This part closes the magnetic circuit behind the magnets of an outrunner motor and joins them to the rotor's bell. Heights are from the motor's mounting face, in mm.

- Magnets: 14 arcs, 1.4 thick and 14 high, from height 14 to 28, bonded inside it. Their outer faces lie on a 45.36 circle.
- Bell: a 45.36 spigot reaches down from a flat rim at height 31. It is plain to 28, then a comb between the magnets. The rim is 49 across.
- Fixed base below: 46 across, top at 7.
- Balancing putty needs a band 3 high, clear of the magnets.
- Peak torque 1.6 N m; up to 11,250 rpm.
- Outdoor air.
- 2,000 a year.

Flux has to pass from each magnet to the next, so the ring must be a magnetic steel. S235 does, turned from tube so that little is cut away, and painted against rust.

The bore is 45.4 mm, which leaves 0.02 mm all round for glue on spigot and magnets. Outside it runs flush with the bell at 49 mm, for a wall of 1.8 mm. I estimate 1.7 T there, below saturation; this is still to be measured.

From the bell's rim at 31 the ring reaches down to 9, 2 mm above the base. That gives a 5 mm skirt below the magnets, with room for the putty. A chamfer of 0.4 mm at the top of the bore leads it onto the spigot.

At 1.6 N m the joint to the bell carries 70 N. Less the chamfer, its plain band is 2.6 mm high and has 371 mm², so the glue sees 0.19 MPa.

CAD program (CadQuery, mm):

```python
"""Flux ring."""

import cadquery as cq

STATOR_D = 42
MAGNET_T = 1.4
AIR_GAP = 0.3
BELL_D = 49
Z_RING = 9
Z_BELL = 31
RING_BORE = STATOR_D + 2 * (AIR_GAP + MAGNET_T)


def turned(*points):
    """A section through radius, height, turned about z."""
    return cq.Workplane("XZ").polyline(points).close().revolve(360, (0, 0), (0, 1))


bore, rim = RING_BORE / 2, BELL_D / 2
ring = turned(
    (bore, Z_RING),
    (rim - 0.3, Z_RING),
    (rim, Z_RING + 0.3),
    (rim, Z_BELL),
    (bore + 0.4, Z_BELL),
    (bore, Z_BELL - 0.4),
)

result = ring
```
